Hold down a 35 kg lead battery in a machine that rolls over building sites. The battery is 175 mm wide with a flat top, and the hold-down crosses it at mid-length. Its terminals are 170 mm away to either side.

Two upright M8 rods come up from the floor beside the battery, 99 mm either side of its centreline, and take lock nuts. Allow for 700 N upward, twice the battery's weight.

One of the two batteries in each machine also carries the main fuse on its hold-down. The holder is 30 mm wide, with a 3 mm foot and M5 screws 52 mm either side of the centreline. No screw may touch the battery. Use one design for both; 300 a year. Expect some acid mist and damp.

A flat bar across the top is enough, since the rods already stand where it can reach them. With 700 N spread over the battery's 175 mm, each rod pulls 350 N and the bar bends by 350 × (99 − 44) = 19 N m. At 30 × 8 mm that gives 60 N/mm², low for S235.

The fuse also speaks for 8 mm. Its M5 × 8 screws pass a 3 mm foot and use 5 mm of thread, so their tips stay 3 mm above the battery. The two M5 holes are tapped in every bar, which keeps one design for both batteries. The width of 30 mm matches the fuse holder.

The bar is laser-cut, 218 mm long, with 9 mm holes for the rods and 10 mm of steel beyond their centres. Corners of 5 mm radius spare hands and cables. It is zinc plated against damp, but acid mist eats zinc, so the plating alone would miss that need. A coat of epoxy powder, 60 to 80 µm thick, therefore goes over the zinc; it leaves the rods' holes 8.8 mm wide. The M5 threads are plugged while the bar is sprayed, so they keep only their zinc. At assembly a dab of grease under the bar closes each M5 hole from below, and unused holes are filled with it. The fuse's screws go in with thread locker instead, since greased ones could shake loose. The bar is also greased under the lock nuts, which can scrape the coat as they turn.

The part in CadQuery (millimetres):

```python
"""Battery bar."""

import cadquery as cq


def grid(xs, ys, centre=(0, 0)):
    return [(centre[0] + x, centre[1] + y) for x in xs for y in ys]


def both(size):
    return -size, size


CLEAR = {3: 3.4, 4: 4.5, 5: 5.5, 6: 6.6, 8: 9, 10: 11, 12: 13.5}  # ISO 273 clearance holes
FUSE_EARS = grid([0], both(52))
CLAMP_BAR, CLAMP_RODS = (30, 218, 8), grid([0], both(99))

bar = (
    cq.Workplane("XY")
    .box(*CLAMP_BAR, centered=(True, True, False))
    .edges("|Z")
    .fillet(5)
)
bar = bar.cut(cq.Workplane("XY").pushPoints(CLAMP_RODS).circle(CLEAR[8] / 2).extrude(CLAMP_BAR[2]))
# tapped M5, and plugged while the zinc plated bar is coated with epoxy powder
bar = bar.cut(cq.Workplane("XY").pushPoints(FUSE_EARS).circle(5 / 2).extrude(CLAMP_BAR[2]))

result = bar
```
